- Cushions the upper back of a patient who stands strapped into a walking trainer.
- Datum: the plate behind the back, on its centre line, at the upper edge of the chest band.
- Plate: flat, 224 wide from the datum to 140 above, wider from there to 195 above. It has two windows 88 wide, at 20 to 75 and 90 to 150 above.
- Below the datum, the chest band's metal clamps and screw heads stand 11 out from the plate, the nearest 20 below and 70 to each side.
- Load: up to 1,000 N when the patient leans back.
- Worn over clothes, wiped with disinfectant.
- 60 a year.

The pad must spread the load and keep the back off the screw heads below it. They stand out 11 mm, so I make the pad 23 thick: it can be pressed to half before the back is level with them.

It is 200 wide and 162 high. That leaves 12 mm of plate on each side and 3 mm to the chest band, and gives a broad rim for glue round both windows. Inside its rounded edge about 173 x 135 mm bears on the back, so 1,000 N makes some 43 kPa. Common seat foam is pressed to half by less than 10 kPa, and would let the back down on the screw heads. Over the two windows, 88 x 115 mm in all, the foam has no plate behind it, and if the rest carries everything it bears some 76 kPa. So the foam must be a firm one, which needs at least 100 kPa to be pressed to half.

I mould it in foam, because a block cut from sheet would have sharp edges and open pores that hold dirt. The front edge has a radius of 12, so that it doesn't press a line into the back, and the corners have 24. The sides lean in by 4°, which lets the pad out of a simple mould.

CAD program (build123d, mm):

```python
"""Back pad. Its origin is the middle of its glued face, 84 above the datum; y points up and z to the patient's back."""

from build123d import *

def both(half):
    return -half, half


def outline(*corners):
    """A sketch through (u, v) corners; a third number rounds that corner."""
    with BuildSketch(mode=Mode.PRIVATE) as sketch:
        points = [c[:2] for c in corners]
        turning = sum(a[0] * b[1] - a[1] * b[0] for a, b in zip(points, points[1:] + points[:1]))
        Polygon(*(points if turning > 0 else points[::-1]), align=None)
        for u, v, *radius in corners:
            if radius and radius[0]:
                fillet(sketch.vertices().sort_by_distance((u, v, 0))[0], radius[0])
    return sketch.sketch


def pad(us, vs, radius=0):
    """A rectangular sketch between two u and two v, with round corners."""
    (u0, u1), (v0, v1) = sorted(us), sorted(vs)
    return outline((u0, v0, radius), (u1, v0, radius), (u1, v1, radius), (u0, v1, radius))


BACK_PAD = (200, 162)
BACK_PAD_T = 23

with BuildPart() as cushion:
    extrude(pad(both(BACK_PAD[0] / 2), both(BACK_PAD[1] / 2), 24), amount=BACK_PAD_T, taper=4)
    fillet(cushion.faces().sort_by(Axis.Z)[-1].edges(), 12)

result = cushion.part
```
